- Closes the right side of a bench furnace's base. Mains wiring lies behind it, so it may come off only with a tool.
- Datum: bench top for heights, rear panel's outer face for distances forward.
- It lies on a side frame. Two M4 threads in that frame's rear edge, at heights 55 and 170 and 7.5 mm inboard of its outer face, are reached through the rear panel. Ø8 tooth washers there must earth the plate.
- The front frame's side stands 2 mm proud of the side frame, the deck's rear edge 2 mm proud of the rear panel; both should end flush. The rear panel's side edge lies 2.3 mm inboard of the side frame's outer face.
- The front frame's back leans 20°: 219 forward at height 219, 297 at height 6.
- Deck rim's underside: 219. Floor edge to hide: 6 to 9.
- A bonded hook inside grips the side frame as the plate slides 10 mm forward.
- 400 a year.

The plate has to slide on, end flush on two sides and be held from behind. One laser-cut sheet of 5052-H32 with a single bend does that, anodised black. At 2 mm thick it fills both steps, beside the front frame and behind the rear panel.

The 16 mm flange lies over the rear panel. Its two Ø4.5 holes sit 9.5 mm from the outer face, so a Ø8 tooth washer covers 5.5 to 13.5 mm. The bend, with 2 mm inside radius, ends at 4 mm, so the washer lies flat and bites through the oxide.

The front edge follows the 20° slope and stops 1 mm short of the front frame, so the flange lands first. The top edge runs 0.1 mm under the deck's rim, which leaves it free to slide. The bottom edge is 3 mm above the bench: low enough to hide the floor's edge, without touching down. The face has no openings, which keeps fingers from the mains.

The model, in CadQuery:

```python
"""Right side plate. x = 0 is the outer face, z = 0 the bench top; the rear panel's outer face is at y = 128, and forward is -y. It hides the edges of deck step and floor, and its flange is screwed over the rear panel."""

from math import cos, radians, tan
import cadquery as cq

CLEARANCE = {3: 3.4, 4: 4.5, 5: 5.5, 6: 6.6}
BASE_W, BASE_Z, REAR_Y = 380, 3, 130
DECK_TOP = 225
DECK_RIM = 6
DECK_FRONT_Y = -121
RIM_Z = DECK_TOP - DECK_RIM
TILT = 20
FRAME_T = 28
SKIN_T, SKIN_FLANGE, SKIN_TOP, SEAM = 2, 16, RIM_Z - 0.1, 1
SIDE_T = 15
SKIN_X = BASE_W / 2 - SKIN_T
SIDE_SCREW_X = SKIN_X - SIDE_T / 2
SKIN_SCREW_ZS = (55, 170)
BACK_Y = REAR_Y - SKIN_T  # the rear panel's outer face


def seam_y(z):
    """Where the back of the front frame lies at height z."""
    return DECK_FRONT_Y + FRAME_T / cos(radians(TILT)) - (RIM_Z - z) * tan(radians(TILT))


def side_outline(front, rear, low, high):
    """The corners of a side, whose sloping edge lies front behind the front frame."""
    shift = front / cos(radians(TILT))
    return (seam_y(low) + shift, low), (rear, low), (rear, high), (seam_y(high) + shift, high)


flange = cq.Workplane("XY", origin=(-SKIN_FLANGE, BACK_Y, BASE_Z)).box(
    SKIN_FLANGE, SKIN_T, SKIN_TOP - BASE_Z, centered=False
)
screw_holes = (
    cq.Workplane("XZ", origin=(0, REAR_Y, 0))
    .pushPoints([(SIDE_SCREW_X - BASE_W / 2, z) for z in SKIN_SCREW_ZS])
    .circle(CLEARANCE[4] / 2)
    .extrude(SKIN_T)
)

side = (
    cq.Workplane("YZ")
    .polyline(side_outline(SEAM, REAR_Y, BASE_Z, SKIN_TOP))
    .close()
    .extrude(-SKIN_T)
    .union(flange)
    .edges("|Z")
    .edges(cq.selectors.NearestToPointSelector((-SKIN_T, BACK_Y, (BASE_Z + SKIN_TOP) / 2)))
    .fillet(SKIN_T)
    .edges("|Z")
    .edges(">X")
    .fillet(2 * SKIN_T)
    .cut(screw_holes)
)

result = side
```
